A vehicle's sprung axle swings about a pin held between two steel cheeks.
- The cheeks are bored 25 mm in line. Their inner faces are 33.4 apart and their outer faces 69.5.
- Midway between them sits a spherical bearing, bore 25, 29 wide.
- On one outer face a keeper plate, 6.35 thick, is screwed on. Its straight edge passes 8.5 mm from the pin's axis. It has to stop the pin from turning and from wandering.
- Load: 17 kN across the pin, with small swings and shocks all day, and rarely 30 kN.
- The pin must slide out by hand when an axle is changed, and its surface must not wear in the bores.
- Annual need: 120.

Bending decides the material. Half the highest load, 15 kN, acts about 18.5 mm from the middle of a cheek, and gives 181 MPa in a pin of 25 mm. 42CrMo4 has ample reserve and can be induction hardened against wear.

The pin is faced and chamfered from bar, slotted, hardened and then ground centreless to 24.96 mm, which slides in the 25 mm bores. One plain diameter suits that grinding.

One slot does both locking jobs. It is cut to 8.4 mm from the axis and is 6.6 mm wide, 0.25 mm more than the keeper. The flat floor stops turning and the side walls stop end movement. The pin stands out 13 mm on that side, which leaves 6.4 mm of metal beyond the slot, and 2 mm on the other. Both ends have 1 mm chamfers to lead them in.

The model, in OpenSCAD:

```openscad
// Pivot pin.

$fn = 96;

T6 = 6.35;
T19 = 19.05;
LEAD_IN = 0.5;
PIN_D = 25;
PIN_OVER = [13, 2];
PIN_PLAY = 0.2;
BALL = [35.5, 29.5, 29];
KEEPER_Z = 8.5;
KEEPER_PLAY = 0.25;
PIVOT_SPACER = [32, 2];
CHEEK_X = BALL[2] / 2 + PIVOT_SPACER[1] + PIN_PLAY;
CHEEK_FACE = [1, 40];
CHEEK_OUTSIDE = CHEEK_X - CHEEK_FACE[0] + T19;

PIN_GRIP = 2 * CHEEK_OUTSIDE;

// Round bar along z, with both ends chamfered by c.
module rod(d, z0, z1, c) {
    r = d / 2;
    rotate_extrude()
        polygon([
            [0, z0], [r - c, z0], [r, z0 + c],
            [r, z1 - c], [r - c, z1], [0, z1]
        ]);
}

module block(x0, y0, z0, x1, y1, z1) {
    translate([x0, y0, z0])
        cube([x1 - x0, y1 - y0, z1 - z0]);
}

// The keeper's slot opens to +x and ends at the cheek's face, z = 0.
module pivot_pin() {
    difference() {
        rod(PIN_D - 0.04, -PIN_OVER[0], PIN_GRIP + PIN_OVER[1], 2 * LEAD_IN);
        block(KEEPER_Z - KEEPER_PLAY / 2, -PIN_D, -T6 - KEEPER_PLAY, PIN_D, PIN_D, 0);
    }
}

pivot_pin();
```
